This plate joins a telescope mount's welded base to its azimuth bearing and motor. One mount each, 20 a year. Angles start at the read head, seen from above.

- Welded into a stainless drum, 672 mm inside.
- Below: bearing outer ring, 637 mm, twenty M10 screws at radius 305 from 0°, grease ways between them at 135° and 315°.
- Below, in the same plane: coil ring, 296 to 510 mm, eleven M6 at radius 247 every 30° except 270°, where its lead rises.
- The bearing's inner screws, radius 272, are reached from above.
- A 255 mm encoder ring passes from above. Its read head and cable reach radius 146, 38 mm either side; bracket M4 at (168, ±18).
- Above: four heat sinks at radius 215, 45° and every 90°, M4 on 120 (tangential) x 74 mm; connector, M4 at (±14, -205).
- Load: 9 kN weight; magnets pull the coils down with 4.4 kN at radius 200. The joint must close gently under that pull, and part against it.

It is welded to a stainless drum, so it is 304 too, laser-cut from 15 mm plate. Welding distorts it, so the seat is milled afterwards: one recess, 3 mm deep, for both bearing ring and coil ring. That puts both on one face and keeps the motor gap even.

12 mm is left there. The magnets' pull is 4,400/1,257 = 3.5 N per mm of circle, 105 mm inside the bearing screws. As a plain strip that gives 15 MPa and 0.05 mm of sag, small beside a motor gap of a millimetre or more.

The 260 mm bore lets the encoder ring through, and a slot 82 mm wide extends it for the read head. A single 22 mm hole at radius 272 serves all the inner screws in turn as the base is rotated. Three M12 threads between the ring's screws take jacking screws that close and part the joint. Two M6 threads take grease nipples.

CAD program (CadQuery, mm):

```python
"""Bearing plate. Welded into the drum. One recess seats the slewing ring's outer ring and the stator.
The ring is greased and its outer screws are checked from above; its inner screws pass under the service hole as the box is turned."""

from math import cos, radians, sin
import cadquery as cq

FIT = 0.15  # a pilot is this much under its bore
SLEW_OD = 637
SLEW_INNER_R, SLEW_OUTER_R, SLEW_BOLTS = 272, 305, 20
PARTING_ANGLES, GREASE_ANGLES, SERVICE_ANGLE = (45, 171, 279), (135, 315), 225  # between the outer ring's screws
SERVICE_HOLE_D = 22
STATOR_ID = 296
STATOR_PLAY = 0.5
BRACKET_BOLT_X, BRACKET_BOLT_PITCH = 168, 36
HEAD_SLOT_X, HEAD_SLOT_W = (126, 156), 82
AZ_MOTOR_BOLT_R = 247
AZ_LEAD_ANGLE = -90
MOTOR_PLUG_PITCH = 28
AZ_PLUG_AT = (0, -205)
SINK_R = 215
SINK_BOLT = (60, 37)
SHEET = 5
DRUM_D = 682
WELD_GAP = 0.05
SEAT_DEPTH = 3
PLATE_T = 15
PLATE_ID = 260
PLATE_D = DRUM_D - 2 * SHEET - 2 * WELD_GAP
BOTH = (1, -1)


def polar(r, angle):
    return (r * cos(radians(angle)), r * sin(radians(angle)))


def circle_of(r, count, skip=()):
    return [polar(r, a) for k in range(count) if (a := 360 * k / count) not in skip]


def on_slewing_ring(angles):
    return [polar(SLEW_OUTER_R, a) for a in angles]


def bracket_bolts():
    return [(BRACKET_BOLT_X, j * BRACKET_BOLT_PITCH / 2) for j in BOTH]


def motor_plug_bolts(about=(0, 0)):
    return [(about[0] + i * MOTOR_PLUG_PITCH / 2, about[1]) for i in BOTH]


def stator_bolts():
    """The winding's leads take the place of the twelfth."""
    return circle_of(AZ_MOTOR_BOLT_R, 12, skip=(270,))


def sink_bolts():
    points = []
    for angle in (45, 135, 225, 315):  # each lies with its length across the radius
        for i in BOTH:
            for j in BOTH:
                x, y = polar(SINK_R + j * SINK_BOLT[1], angle)
                dx, dy = polar(i * SINK_BOLT[0], angle + 90)
                points.append((x + dx, y + dy))
    return points


head_slot = (
    cq.Workplane("XY")
    .center(HEAD_SLOT_X[1] / 2, 0)
    .rect(HEAD_SLOT_X[1], HEAD_SLOT_W)
    .extrude(PLATE_T)
    .edges("|Z")
    .fillet(4)
)

seat = (
    cq.Workplane("XY")
    .circle((SLEW_OD + FIT) / 2)
    .circle(STATOR_ID / 2 - STATOR_PLAY)
    .extrude(SEAT_DEPTH)
)

plate = (
    cq.Workplane("XY")
    .circle(PLATE_D / 2)
    .circle(PLATE_ID / 2)
    .extrude(PLATE_T)
    .cut(head_slot)
    .cut(seat)
)

result = (
    plate.faces(">Z")
    .workplane(origin=(0, 0, 0))
    # service hole
    .pushPoints([polar(SLEW_INNER_R, SERVICE_ANGLE)])
    .hole(SERVICE_HOLE_D)
    # slewing ring screws
    .pushPoints(circle_of(SLEW_OUTER_R, SLEW_BOLTS))
    .hole(11)
    # stator screws
    .pushPoints(stator_bolts())
    .hole(6)
    # motor lead
    .pushPoints([polar(AZ_MOTOR_BOLT_R - 1, AZ_LEAD_ANGLE)])
    .hole(14)
    # bracket and motor plug screws
    .pushPoints([*bracket_bolts(), *motor_plug_bolts(AZ_PLUG_AT)])
    .hole(4)
    # heat sink screws
    .pushPoints(sink_bolts())
    .hole(4)
    # parting screws
    .pushPoints(on_slewing_ring(PARTING_ANGLES))
    .hole(12)
    # grease nipples
    .pushPoints(on_slewing_ring(GREASE_ANGLES))
    .hole(6)
)
```
